When the drawer of our plate sealer shuts, its front should fill the mouth in the case and continue the case's surface. Dimensions are in mm from the tray's middle, its underside and its front end plane, where the door's back lies.

In that plane the mouth is 145.8 × 79.4 with corners of R4.7, centred 19 up, and it widens by 0.6° a side toward the front. At the mouth's centre the case's surface is 20.4 forward. It leans forward by 4.5° toward the top and is curved across at R520 as far as x ±62, then falls back in flats at 20°.

A 2 mm steel plate, 138.4 × 71.8, lies inside the door's back, flush with the end plane. M3 screws come through it from behind at x ±42, 9 below and 47 above the underside.

An obstacle can push the top edge with 28 N. Users wipe the door with 70% ethanol. Mains and a 200 °C platen are behind it, so it must not feed a fire. 1,000 a year.

The curved, leaning front and the screw bosses come out of one mould, so the door is injection-moulded in flame-retardant ABS V0. Resistance to ethanol wiping is still to be tested.

It is a shell with 2.5 mm walls, open at the back. The back measures 144.2 × 77.6 mm, which leaves 0.8 mm at each side of the mouth and 0.9 mm above and below. The sides draw in by 1° toward the front, so the shell leaves the mould freely and the gap only grows.

The front follows the case's own surface, with its edges rounded to 1.2 mm. A groove about 1 mm deep outlines an oval near the top.

Four bosses end 2 mm inside the back, where the steel plate rests. They take M3 inserts and are cored down to the front wall, which keeps thick spots small. Where they meet it, their own walls are still 2 mm thick, 80% of the front wall where 60% is usual, so faint sink marks can show on the front. The first mouldings must be checked for them; a shallow groove inside the front wall, round the foot of each boss, would reduce them. The upper pair holds the door within 11 mm of the top edge, where an obstacle pushes.

The model, in CadQuery:

```python
"""Door."""

from math import acos, cos, radians, sin, sqrt, tan
import cadquery as cq

RIGHT = (1, 0, 0)

wall = 2.5
draft = 1
belly_radius = 520
crease_x = 62
crease_slope = 20
mouth_z = 181.5
base_t = 2
insert_seat = 5
shut_y = -21
tray_z = 162.5
door_size, door_z, oval_z = (144.2, 77.6), mouth_z - tray_z, 205.5
door_bosses = [(x, door_z + z) for x in (-42, 42) for z in (-28, 28)]
belly_z = 253
belly = cq.Plane(
    origin=(0, -47 - shut_y, belly_z - tray_z),
    xDir=RIGHT,
    normal=(0, -cos(radians(4.5)), -sin(radians(4.5))),
)  # the lower front leans forward


def bosses(places, high):
    """Drafted bosses for M3 inserts, running forward from the places."""
    return (
        cq.Workplane("XZ", origin=(0, -base_t, 0))
        .pushPoints(places)
        .circle(3.6)
        .extrude(high, taper=-0.5)
    )


def cores(places, high):
    """The inserts' seats, cored on forward to the front wall."""
    plane = cq.Workplane("XZ", origin=(0, -base_t, 0))
    seats = plane.pushPoints(places).circle(2).extrude(insert_seat)
    return seats.union(plane.pushPoints(places).circle(1.9).extrude(high, taper=0.7))


def belly_body(inset):
    """The lower front, of case and door alike: a shallow curve between two narrow flats."""
    slope = radians(crease_slope)
    radius = belly_radius - inset
    # distance of the flats from the curve's axis, then the crease where they meet the curve
    reach = crease_x * sin(slope) + sqrt(belly_radius**2 - crease_x**2) * cos(slope) - inset
    angle = slope - acos(reach / radius)
    x, z = radius * sin(angle), radius * cos(angle) - belly_radius
    edge_z = z - (100 - x) * tan(slope)
    return (
        cq.Workplane(cq.Plane(origin=belly.origin, xDir=RIGHT, normal=-belly.yDir))
        .moveTo(-x, z)
        .threePointArc((0, -inset), (x, z))
        .lineTo(100, edge_z)
        .lineTo(100, -100)
        .lineTo(-100, -100)
        .lineTo(-100, edge_z)
        .close()
        .extrude(300, both=True)
    )


def door_body(inset=0):
    outline = (
        cq.Sketch()
        .rect(door_size[0] - 2 * inset, door_size[1] - 2 * inset)
        .vertices()
        .fillet(4 - inset)
    )
    return (
        cq.Workplane("XZ", origin=(0, 0, door_z))
        .placeSketch(outline)
        .extrude(30, taper=draft)
        .intersect(belly_body(inset))
    )


def on_front_outline(edge):
    """The front's outer edges, without the two creases."""
    c = edge.Center()
    return edge.BoundingBox().ymax < -1 and (abs(c.x) > 70 or abs(c.z - door_z) > 30)


posts = bosses(door_bosses, 25).cut(cores(door_bosses, 25))
cavity = door_body(wall).cut(posts)

oval = cq.Workplane(belly).workplane(offset=-1).center(0, oval_z - belly_z)
groove = (
    oval.slot2D(31, 12)
    .extrude(1.5, taper=-25)
    .cut(oval.slot2D(28, 9).extrude(1.5, taper=25))
)

result = (
    door_body()
    .edges()
    .filter(on_front_outline)
    .fillet(1.2)
    .cut(cavity)
    .cut(groove)
)
```
